Back and foot of a hand-held dispenser that takes disposable syringe tips from the front. Datum: seam plane, centre plane and dial axis; y runs to the foot.
- Tip: flange 24 × 5 mm, underside at y 175.5, axis 3 mm behind the seam; neck up to 20.5 mm.
- Flange spring (17 N) and latch: one 2.2 mm tapping screw, seat 18 mm behind the seam, y 172.7.
- Inner frame: lies 2.6 mm behind the seam, collars 4.2 mm at y 76, ±11.5; its pivot eye reaches 29.2 mm back at y 53.5.
- Cover: y 6 to 162; its tongue, 30.2 mm wide from y 20 to 155, reaches 2 mm behind the seam; six 2.2 mm screws from behind at y 30 and 76 (±11.5) and 133 (±12).
- Carriage: 15 mm wide, back 12.85 mm behind the seam, stops at y 156.5. Its clamp's flats, 1 mm in front of the seam, may turn only beyond y 140.2.
- Up to 55 N on the tip's seat.
- One-handed grip, under 40 mm wide; ethanol wipes.
- 20,000 a year.

The tip's seat decides the mould. If the shell is pulled front to back, the flange groove opens along the pull and no seam crosses it. I mould it in ABS, with 2.5 mm walls and draft.

The groove is 9.5 mm high, which leaves room for the spring above a 5 mm flange. A 21 mm U-slot passes the neck, so a 24 mm flange still bears 1.5 mm on each side. Lead-ins guide both. The recess in the foot's end is rounded, so that a wipe reaches it. It lies across the mould's pull, so it needs a slide, drawn out at the foot.

The carriage needs a floor 13 mm behind the seam, so the grip's outside lies at 15.5 mm. The pivot needs more depth and gets a local bulge between a finger hollow and the grip; the foot deepens again for the flange and its spring. Fourteen flutes, 0.7 mm deep, leave 1.8 mm of wall.

Two ribs guide the carriage. Their high part stands up to the clamp's flats and ends at y 140.2, so it also keeps the clamp shut. Columns carry the case screws, with their heads sunk in wells.

CAD program (CadQuery, mm):

```python
"""Shell."""

from math import radians, tan
import cadquery as cq

WIDTH, FOOT, FRONT = 33, 183.5, -9
WALL = 2.5
DRAFT, RIB_DRAFT = 1, 0.6
BACKS = [((18.5, -20), (31, 33), 12), ((31, 33), (37.5, 110), 10), ((39, 110), (21, FOOT), 14.5)]  # slope and radius of head, bulge and foot
EDGE_R, GRIP = 2.5, 15.5
HOLLOW = [(45, 17.5), (GRIP, 23.5), (GRIP, 42.5), (45, 49)]
RECESS = [(45, 59.5), (GRIP, 63.5), (GRIP, 159), (45, 171)]
SCOOP_R, FRONT_R = (11, 11, 12, 3.5), 1.5  # the four corners of hollow and recess; the front edges
FLUTES, FLUTE_Y, FLUTE_PITCH, FLUTE_R, FLUTE_DEPTH = 14, 76, 6.2, 3.5, 0.7
COVER_Y, COVER_CORNER = (6, 162), 4
LAP_Y = (20, 155)
LAP_W = 30.2
SCREW_Y, SCREW_Z, SCREW_SEAT = (30, 76, 133), (11.5, 11.5, 12), 7  # case screws from the back
SMALL_CLEAR = 2.4
SMALL_PILOT = 1.8
COLUMN_D = 7.3
WELL_D = 4.8
DOWEL_D, DOWEL_H = 4.2, 1.2  # two collars locate the inner frame in the shell
PLAY = 0.2
TIP_X = 3
GROOVE_Y = (166, 175.5)
BARREL_W = 21
LEAD_IN = 1.2
RAIL_X, RAIL_Y, RAIL_Z = -4, (168.2, 170.1), 12.7  # two rails stop the flange if the filling pull overcomes its spring
LEAF_AT = (18, 172.7)
DECK_T = 2.6
DECK_END = 80
STROKE = 50.5
CARRIAGE_W = 15
CARRIAGE_L = 26
FLOOR, GUIDE_W = GRIP - WALL, 2.1
GUIDE_Z = (CARRIAGE_W + GUIDE_W) / 2
CLAMP_AT = (-3, 14.5)
TAIL_R, TAIL_FLAT = 4.8, 2  # shut, the clamp's tails slide on the shell's guides; they can turn only past the guides' ends, and then bar the way back
CASE_SCREWS = [(y, side * z) for y, z in zip(SCREW_Y, SCREW_Z) for side in (1, -1)]
DOWELS = [(y, z) for y, z in CASE_SCREWS if y == SCREW_Y[1]]


def towards(x0, x1, y=0, z=0):
    """A workplane at depth x0 that faces depth x1, its own x along y."""
    way = 1 if x1 > x0 else -1
    return cq.Workplane(cq.Plane((x0, y, z), (0, 1, 0), (way, 0, 0)))


def block(x0, x1, y0, y1, width, z=0, draft=RIB_DRAFT):
    """A drafted rib or pocket, at full size at depth x0."""
    return towards(x0, x1, (y0 + y1) / 2, z).rect(y1 - y0, width).extrude(abs(x1 - x0), taper=draft)


def post(x0, x1, y, z, d, draft=RIB_DRAFT):
    """A drafted boss or hole, at full size at depth x0."""
    return towards(x0, x1, y, z).circle(d / 2).extrude(abs(x1 - x0), taper=draft)


def hull(inset):
    """The shell's round-backed body, or with an inset the room in it."""
    start = FRONT if inset else 0
    half = WIDTH / 2 - inset - start * tan(radians(DRAFT))
    plan = (
        towards(start, 45)
        .moveTo(FOOT + 1, half)
        .lineTo(0, half)
        .threePointArc((-half, 0), (0, -half))
        .lineTo(FOOT + 1, -half)
        .close()
        .extrude(45 - start, taper=DRAFT)
    )
    body = cq.Workplane()
    for (x0, y0), (x1, y1), radius in BACKS:
        part = plan.intersect(across([(-20, y0), (x0 - inset, y0), (x1 - inset, y1), (-20, y1)], 2 * WIDTH))
        part = part.faces(">X").edges().filter(lambda e: e.BoundingBox().ylen > 1).fillet(radius - inset)
        body = body.union(part)
    return body


def scoops(inset):
    """The finger hollow and the grip's recess, either side of the pivot bulge."""
    cuts = cq.Workplane()
    for outline, radii in ((HOLLOW, SCOOP_R[:2]), (RECESS, SCOOP_R[2:])):
        scoop = cq.Workplane(origin=(0, 0, -WIDTH)).polyline(outline[::-1]).close()
        if inset:
            scoop = scoop.offset2D(inset, "intersection")
        scoop = scoop.extrude(2 * WIDTH)
        for (x, y), radius in zip(outline[1:3], radii):
            corner = cq.selectors.NearestToPointSelector((x - inset, y, 0))
            scoop = scoop.edges(corner).fillet(radius + inset)
        cuts = cuts.union(scoop)
    return cuts


def u_slot(width, y0, y1):
    """A round-bottomed notch about the tip's axis, open to the front."""
    half, mouth = width / 2, width / 2 + (TIP_X - FRONT + 1) * tan(radians(DRAFT))
    return (
        cq.Workplane("XZ", origin=(0, y1, 0))
        .moveTo(TIP_X, -half)
        .threePointArc((TIP_X + half, 0), (TIP_X, half))
        .lineTo(FRONT - 1, mouth)
        .lineTo(FRONT - 1, -mouth)
        .close()
        .extrude(y1 - y0)
    )


def flare(depth):
    """What a width gains over this depth by its draft."""
    return 2 * depth * tan(radians(RIB_DRAFT))


def across(points, width):
    """A side outline in (x, y), drawn evenly across."""
    return cq.Workplane(origin=(0, 0, -width / 2)).polyline(points).close().extrude(width)


def foot_core():
    # Open recess in the foot's end, under the groove's lower wall; rounded, so that a wipe reaches all of it
    outline = (
        cq.Sketch()
        .rect(23.5, WIDTH - 5)
        .vertices(">X")
        .fillet(12.5)
        .reset()
        .vertices("<X")
        .fillet(2.5)
        .reset()
    )
    return (
        cq.Workplane("XZ", origin=(FRONT + 4 + 23.5 / 2, FOOT, 0))
        .placeSketch(outline)
        .extrude(FOOT - GROOVE_Y[1] - WALL, taper=DRAFT)
        .faces("<Y")
        .edges()
        .fillet(1.5)
    )


def scooped_hull():
    """The body with its scoops, their rims rounded."""
    body, cuts = hull(0), scoops(0)
    surfaces = (body.shells().val(), cuts.val())

    def on_rim(edge):
        middle = cq.Vertex.makeVertex(*edge.positionAt(0.5).toTuple())
        return all(middle.distance(surface) < 0.01 for surface in surfaces)

    return body.cut(cuts).edges().filter(on_rim).fillet(EDGE_R)


def make_shell():
    trough = block(FRONT, 45, -20, COVER_Y[1], 2 * WIDTH)

    # where the cover lies
    notch = block(FRONT, 0, -20, COVER_Y[1], 2 * WIDTH)
    notch = notch.edges("|Z").edges(">X").edges(">Y").fillet(COVER_CORNER)

    # the foot's side walls, in front of the seam
    foot = (
        block(0, FRONT, COVER_Y[1] - 10, FOOT + 1, WIDTH, draft=DRAFT)
        .intersect(across([(FRONT - 1, 0), (1, 0), (1, FOOT), (FRONT - 1, FOOT)], 2 * WIDTH))
        .faces("<X")
        .edges("|Y")
        .fillet(FRONT_R)
        .cut(notch)
    )

    inside = hull(WALL).cut(scoops(WALL))

    room = inside.intersect(trough)
    for y, z in CASE_SCREWS:
        room = room.cut(post(20, DECK_T, y, z, COLUMN_D))
    room = room.cut(block(30, DECK_T, -20, -11, 1.9))  # ledge under the inner frame
    for side in (1, -1):  # the carriage's guides and its lower stops
        room = room.cut(block(20, 8, SCREW_Y[1], COVER_Y[1] + 1, GUIDE_W, side * GUIDE_Z))
        room = room.cut(block(20, 9, DECK_END + CARRIAGE_L + STROKE - 0.15, COVER_Y[1] + 1, 2.4, side * 7))

    rails = (
        block(20, RAIL_X, *RAIL_Y, 3.8, RAIL_Z)
        .union(block(20, RAIL_X, *RAIL_Y, 3.8, -RAIL_Z))
        .cut(across([(RAIL_X - 1, RAIL_Y[1] - 1.5), (RAIL_X + 3, RAIL_Y[1] + 0.1), (RAIL_X - 1, RAIL_Y[1] + 0.1)], WIDTH))
    )

    groove = (
        block(FRONT, 45, *GROOVE_Y, WIDTH)
        .union(block(FRONT, 45, COVER_Y[1] + 1.5, GROOVE_Y[1] - 1, BARREL_W - 2))
        .union(across([(FRONT, GROOVE_Y[1] + LEAD_IN), (FRONT, GROOVE_Y[1] - 1), (FRONT + 1.5 * (LEAD_IN + 1), GROOVE_Y[1] - 1)], WIDTH))
    )
    groove = (
        inside.intersect(groove)
        .cut(block(30, LEAF_AT[0], LEAF_AT[1] - 3.5, GROOVE_Y[1] + 1, 5))  # flange spring's seat
        .cut(rails)
    )

    # flutes of the grip
    flutes = (
        cq.Workplane()
        .pushPoints([(GRIP + FLUTE_R - FLUTE_DEPTH, FLUTE_Y + k * FLUTE_PITCH) for k in range(FLUTES)])
        .cylinder(2 * WIDTH, FLUTE_R)
    )

    shell = scooped_hull().cut(flutes).union(foot)
    shell = shell.faces(">Y").edges().filter(lambda e: e.BoundingBox().xmax > FRONT + 2).fillet(1)
    shell = (
        shell.cut(room)
        .cut(groove)
        .cut(u_slot(BARREL_W, COVER_Y[1] - 1, FOOT + 1))
        .cut(block(FRONT, FRONT + LEAD_IN + 1, RAIL_Y[1], FOOT + 3, BARREL_W + 2 * LEAD_IN, draft=35))  # the barrel's lead-in
        .cut(foot_core())
        .cut(block(0, DECK_T, LAP_Y[0] - PLAY, LAP_Y[1] + PLAY, LAP_W + PLAY, draft=0))  # rebate for the cover
    )
    for side in (1, -1):  # the guides stand high as far as the clamp is to stay shut
        shell = shell.union(
            block(FLOOR, CLAMP_AT[0] + TAIL_FLAT + PLAY, DECK_END + 2, DECK_END + STROKE + CLAMP_AT[1] - TAIL_R, GUIDE_W - flare(20 - FLOOR), side * GUIDE_Z)
        )
    for y, z in CASE_SCREWS:
        shell = shell.cut(post(20, SCREW_SEAT, y, z, WELL_D))
        shell = shell.cut(post(DECK_T, SCREW_SEAT, y, z, SMALL_CLEAR, 0))
    for y, z in DOWELS:
        shell = shell.cut(post(DECK_T, DECK_T + DOWEL_H + PLAY, y, z, DOWEL_D + 0.1, 0))
    return shell.cut(post(LEAF_AT[0], LEAF_AT[0] + 4.4, LEAF_AT[1], 0, SMALL_PILOT, 0))


result = make_shell()
```
